- Front cover of a driverless carrier. Staff press its buttons, and it carries lamps and sensors.
- Datum: x forward from the body's middle, y from the middle plane, z from the ground; mm.
- Frame, 500 wide: front edges at x 428.5, top edges at z 202.5, a 45° bevel between; floor underside at z 33. The next cover ends at x 360.
- Frame threads, M4: y ±245 at x 366 on top and at z 141 in front; under the floor at x 416, y 0 and ±180.
- On the slope: five 22 mm control fittings, 70 apart, one an emergency stop that gets slapped.
- On the upright face: light strip 166 x 14 at z 97; M30 distance sensor at z 67; 16 mm lamps at y ±198, z 118; M5 screws of the strip's holder at y ±107, z 118; 66 mm sounders behind y ±137, z 73.
- 100 a year, indoors.

One bent sheet can close the nose from under the floor to the top. I use 1.5 mm DC01 steel: at equal thickness it is three times as stiff as aluminium when someone slaps the stop button.

Every opening is cut by laser in the flat, then three bends form a 22 mm return under the floor, the upright face, the 45° slope and a short top flange. The return and the flange stiffen both long edges and take screws.

The top flange starts at x 360.5, which leaves a 0.5 mm seam to the next cover. The control holes are 22.3 mm with a key notch, so that the fittings can't turn. In front of each sounder are 18 holes of 4 mm; they let the sound out and keep fingers from its cone.

The outline is broken by 0.3 mm on both faces, so hands meet no sharp edge and the powder coat holds there.

The model, in CadQuery:

```python
"""Fascia."""

import math

import cadquery as cq

HALF_LENGTH, HALF_WIDTH = 430, 250
UNDERSIDE, TOP, BEVEL = 33, 204, 55
SKIN = 1.5  # sheet of covers and brackets, and its inside bend radius
SIDE_T = 10
EDGE_Y = HALF_WIDTH - SIDE_T / 2  # line of the screws in the side plates' edges
SEAM = 0.5  # between neighbouring covers
EDGE_BREAK = 0.3  # covers and floors are too large to tumble: both faces of their flat blanks are brushed
LID_END = 360  # top cover and deck end here, fascia and tail cover begin
END_SCREW_X = 366
CORNER_SCREW_Z = 141
RETURN_FLANGE, RETURN_SCREW_X, RETURN_SCREW_Y = 22, 416, (-180, 0, 180)  # under the floor
CONTROL_PITCH, CONTROL_HOLE = 70, 22.3
MARKER_Y, MARKER_Z, MARKER_D = 198, 118, 16
LIGHT_SLOT, LIGHT_Z, LIGHT_SCREW_Y = (166, 14), 97, 107
RANGER_Z = 67
RANGER_D = 30
GRILLE_Y, GRILLE_Z, GRILLE_PITCH, GRILLE_COUNT, GRILLE_HOLE = 137, 73, (11, 10), (6, 3), 4
CLEAR = {3: 3.4, 4: 4.5, 5: 5.5, 6: 6.6, 8: 9}
SIDES = (-1, 1)
FACE = cq.Plane(origin=(HALF_LENGTH, 0, 0), xDir=(0, 1, 0), normal=(1, 0, 0))  # the upright outer face of fascia and tail cover
SLOPE = cq.Plane(origin=(HALF_LENGTH - BEVEL / 2, 0, TOP - BEVEL / 2), xDir=(0, 1, 0), normal=(1, 0, 1))


def break_edges(piece, ends):
    """Chamfers a sheet's outline on both faces, before it has holes."""
    def outline(edge):
        centre = edge.Center()
        through = abs(edge.Length() - SKIN) < 0.001
        at_side = abs(centre.y) > HALF_WIDTH - 0.01
        at_end = any(abs(centre.x - x) < 0.01 for x in ends)
        return (at_side or at_end) and not through
    return piece.edges().filter(outline).chamfer(EDGE_BREAK)


def end_cover():
    """What fascia and tail cover share: return flange, upright face with two grilles, slope and top flange."""
    low = UNDERSIDE - SKIN
    start, end = HALF_LENGTH - RETURN_FLANGE, LID_END + SEAM
    mitre = SKIN * math.tan(math.radians(22.5))
    line = [(start, low), (HALF_LENGTH, low), (HALF_LENGTH, TOP - BEVEL), (HALF_LENGTH - BEVEL, TOP), (end, TOP)]
    other = [
        (start, UNDERSIDE),
        (HALF_LENGTH - SKIN, UNDERSIDE),
        (HALF_LENGTH - SKIN, TOP - BEVEL - mitre),
        (HALF_LENGTH - BEVEL - mitre, TOP - SKIN),
        (end, TOP - SKIN),
    ]
    cover = cq.Workplane("XZ").polyline(line + other[::-1]).close().extrude(HALF_WIDTH, both=True)
    for outside, inside in zip(line[1:-1], other[1:-1]):
        for (x, z), radius in ((outside, 2 * SKIN), (inside, SKIN)):
            cover = cover.edges(cq.selectors.NearestToPointSelector((x, 0, z))).fillet(radius)
    cover = break_edges(cover, (start, end))

    cover = (
        cover.copyWorkplane(cq.Workplane("XY", origin=(0, 0, TOP)))
        .pushPoints([(END_SCREW_X, s * EDGE_Y) for s in SIDES])
        .hole(CLEAR[4], 2 * SKIN)
        .copyWorkplane(cq.Workplane("XY", origin=(0, 0, UNDERSIDE)))
        .pushPoints([(RETURN_SCREW_X, y) for y in RETURN_SCREW_Y])
        .hole(CLEAR[4], 2 * SKIN)
        .copyWorkplane(cq.Workplane(FACE))
        .pushPoints([(s * EDGE_Y, CORNER_SCREW_Z) for s in SIDES])
        .hole(CLEAR[4], 2 * SKIN)
    )
    for s in SIDES:
        cover = (
            cover.copyWorkplane(cq.Workplane(FACE).center(s * GRILLE_Y, GRILLE_Z))
            .rarray(*GRILLE_PITCH, *GRILLE_COUNT)
            .cskHole(GRILLE_HOLE, GRILLE_HOLE + 2 * EDGE_BREAK, 90, 2 * SKIN)  # rims as brushed; in the tail they are vents
        )
    return cover


def light_slot():
    return (
        cq.Sketch()
        .rect(*LIGHT_SLOT)
        .vertices(">Y")
        .fillet(11)
        .reset()
        .vertices("<Y")
        .fillet(2)
        .reset()
    )


def control_hole():
    """22 mm with key notch, IEC 60947-5-1."""
    return cq.Sketch().circle(CONTROL_HOLE / 2).push([(0, 13 / 2)]).rect(3.2, 13).reset().clean()


fascia = end_cover()
for k in range(-2, 3):
    fascia = (
        fascia.copyWorkplane(cq.Workplane(SLOPE).center(k * CONTROL_PITCH, 0))
        .placeSketch(control_hole())
        .cutBlind(-SKIN)
    )
fascia = (
    fascia.copyWorkplane(cq.Workplane(FACE).center(0, LIGHT_Z))
    .placeSketch(light_slot())
    .cutBlind(-SKIN)
    .copyWorkplane(cq.Workplane(FACE))
    .pushPoints([(0, RANGER_Z)])
    .circle(RANGER_D / 2 + 0.25)
    .cutBlind(-SKIN)
    .copyWorkplane(cq.Workplane(FACE))
    .pushPoints([(s * MARKER_Y, MARKER_Z) for s in SIDES])
    .circle(MARKER_D / 2 + 0.1)
    .cutBlind(-SKIN)
    .copyWorkplane(cq.Workplane(FACE))
    .pushPoints([(s * LIGHT_SCREW_Y, MARKER_Z) for s in SIDES])
    .circle(CLEAR[5] / 2)
    .cutBlind(-SKIN)
)

result = fascia
```
